This shaft carries a dial and is driven in steps by rollers standing round it. Heights are from the rollers' plane.

- Dial: 60 mm bore, six M12 screws on a 90 mm circle, seat at +121 mm.
- Upper bearing: 120 mm bore, from +57 to +86 mm, fitted from above, with a 0.5 mm grease ring clamped under its cone. Seal lip on 120 mm, between +106 and +118 mm.
- Lower bearing: 60 mm bore, from -79 to -56 mm.
- Eight roller studs at 45°: 16 mm r6, 22 mm long, collar seats 53.5 mm from the axis. An M8 cone-point screw locks each at 41 mm radius.
- The driving cam comes within 57.5 mm of the axis.
- Loads: 300 N m, 7 kN down, 5.5 kN sideways at the dial; 5 kN on one roller.
- 600 a year, in oil.

Dial seat, bearing seats and stud holes must all run true to each other, so I make them one piece, turned from toughened 42CrMo4 bar with the seats ground.

The flange is simply the top of the shaft. At 120 mm it leaves 9 mm outside the M12 holes. The seal track is 0.1 mm under size, so the upper cone slides over it and grips only on its own seat. A 128 mm ledge backs that cone.

The turret is 110 mm in diameter, which leaves 2.5 mm to the cam. Its stud holes are reamed 25 mm deep, and their floors stay about 7 mm apart. Each is spot-faced so that the stud's collar sits flat.

Below the turret the stem drops to 70 mm. The locking screws then enter from underneath and clear it by 2 mm. Reliefs 3 mm wide let the grinding wheel run out at both cone shoulders.

CAD program (FreeCAD, mm):

```python
"""Output shaft."""

import FreeCAD as App
import Part
from FreeCAD import Vector
from math import radians, tan

HEIGHT = 220
AXIS_Z = HEIGHT / 2
FOOT_H = 6
UPPER_BEARING = (120, 165, 29, 23)
LOWER_BEARING = (60, 95, 23, 17.5)
GREASE_RING_T = 0.5
OUTPUT_SEAL = (120, 150, 12)
TRACK_UNDER = 0.1
TIGHT = 0.02
CHAMFER = 1
BREAK = 0.5
PLUG_L = 24
RELIEF_W = 3
UNDERCUT = 0.25
SUNK = 1
LOWER_FACE = FOOT_H + SUNK
STATIONS = 8
STEP = 360 / STATIONS
WASHER_T = 2
STUD_D = 16
TURRET_D, TURRET_DROP, STUD_SEAT, SPOT_D, STUD_HOLE_L = 110, 20, 53.5, 24, 25
GRUB_D = 8
GRUB_R = 41
FLANGE_Z, SPIGOT_D, SPIGOT_H, SPIGOT_RELIEF = 231, 60, 10, (3, 0.5)
BOLT_CIRCLE, BOLTS, BOLT_D, BOLT_DEPTH = 90, 6, 12, 28
STEM_D, LEDGE_D, LEDGE_T = 70, 128, 8  # the bearings' shoulders
CENTRE_HOLE = 8
CENTRE_DEPTH = CENTRE_HOLE / 2 / tan(radians(30))
LOWER_SHOULDER = LOWER_FACE + PLUG_L + LOWER_BEARING[2] - AXIS_Z
UPPER_SEAT_END = HEIGHT - PLUG_L - AXIS_Z
UPPER_SHOULDER = UPPER_SEAT_END - UPPER_BEARING[2] - GREASE_RING_T
FLANGE = FLANGE_Z - AXIS_Z
OUTPUT_STEPS = [
    (LOWER_BEARING[0] + TIGHT, LOWER_SHOULDER - LOWER_BEARING[2], LOWER_SHOULDER),
    (STEM_D, LOWER_SHOULDER, -TURRET_DROP),
    (TURRET_D, -TURRET_DROP, UPPER_SHOULDER - LEDGE_T),
    (LEDGE_D, UPPER_SHOULDER - LEDGE_T, UPPER_SHOULDER),
    (UPPER_BEARING[0] + TIGHT, UPPER_SHOULDER, UPPER_SEAT_END),
    (OUTPUT_SEAL[0] - TRACK_UNDER, UPPER_SEAT_END, FLANGE),
    (SPIGOT_D, FLANGE, FLANGE + SPIGOT_H),
]
OUTPUT_RELIEFS = [(LOWER_BEARING[0] - 2 * UNDERCUT, LOWER_SHOULDER - RELIEF_W), (UPPER_BEARING[0] - 2 * UNDERCUT, UPPER_SHOULDER)]
X, Y, Z = Vector(1, 0, 0), Vector(0, 1, 0), Vector(0, 0, 1)


def drilled(d, depth, mouth=0):
    """A hole from z = 0 down, with a chamfered mouth."""
    hole = Part.makeCylinder(d / 2, depth, Vector(0, 0, -depth))
    if mouth:
        r = d / 2 + mouth
        hole = hole.fuse(Part.makeCone(0, r, r, Vector(0, 0, -r)))
    return hole


def ring(r, width, z, height):
    """A ring of inner radius r, from z up."""
    base = Vector(0, 0, z)
    return Part.makeCylinder(r + width, height, base).cut(Part.makeCylinder(r, height, base))


def shaft_profile(steps, edge=CHAMFER):
    """Radius and height along a stepped shaft, with a chamfer on each end and shoulder."""
    sizes, points = [0, *(step[0] for step in steps), 0], []
    for below, (d, z0, z1), above in zip(sizes, steps, sizes[2:]):
        points += [(d / 2 - edge, z0), (d / 2, z0 + edge)] if d - below > 2 * edge else [(d / 2, z0)]
        points += [(d / 2, z1 - edge), (d / 2 - edge, z1)] if d - above > 2 * edge else [(d / 2, z1)]
    return list(dict.fromkeys(points))


def centred_shaft(steps, reliefs):
    bottom, top = steps[0][1], steps[-1][2]
    points = [(0, bottom + CENTRE_DEPTH), (CENTRE_HOLE / 2, bottom), *shaft_profile(steps), (CENTRE_HOLE / 2, top), (0, top - CENTRE_DEPTH)]
    outline = Part.makePolygon([Vector(r, 0, z) for r, z in points + points[:1]])
    shaft = Part.Face(outline).revolve(Vector(0, 0, 0), Z, 360)
    for d, z in reliefs:
        shaft = shaft.cut(ring(d / 2, RELIEF_W, z, RELIEF_W))
    return shaft.removeSplitter()


ARMS = [App.Placement(Vector(0, 0, 0), App.Rotation(Z, 90 + STEP * (k - 0.5))) for k in range(STATIONS)]
STUD_PLACES = [arm * App.Placement(Vector(STUD_SEAT, 0, 0), App.Rotation(Y, 90)) for arm in ARMS]
GRUB_HOLES = [arm * App.Placement(Vector(GRUB_R, 0, -TURRET_DROP), App.Rotation(X, 180)) for arm in ARMS]

shaft = centred_shaft(OUTPUT_STEPS, OUTPUT_RELIEFS)
shaft = shaft.cut(ring(SPIGOT_D / 2, SPIGOT_RELIEF[0], FLANGE - SPIGOT_RELIEF[1], SPIGOT_RELIEF[1]))

bolt_hole = drilled(BOLT_D, BOLT_DEPTH, BREAK).translated(Vector(BOLT_CIRCLE / 2, 0, FLANGE))
for k in range(BOLTS):
    shaft = shaft.cut(bolt_hole.rotated(Vector(0, 0, 0), Z, k * 360 / BOLTS))

spot = Part.makeCylinder(SPOT_D / 2, WASHER_T)
stud_hole = drilled(STUD_D, STUD_HOLE_L)
for place in STUD_PLACES:
    shaft = shaft.cut(spot.transformed(place.toMatrix()))
    shaft = shaft.cut(stud_hole.transformed(place.toMatrix()))

grub_hole = drilled(GRUB_D, TURRET_DROP)
for place in GRUB_HOLES:
    shaft = shaft.cut(grub_hole.transformed(place.toMatrix()))

result = shaft.removeSplitter()
Part.show(result)
```
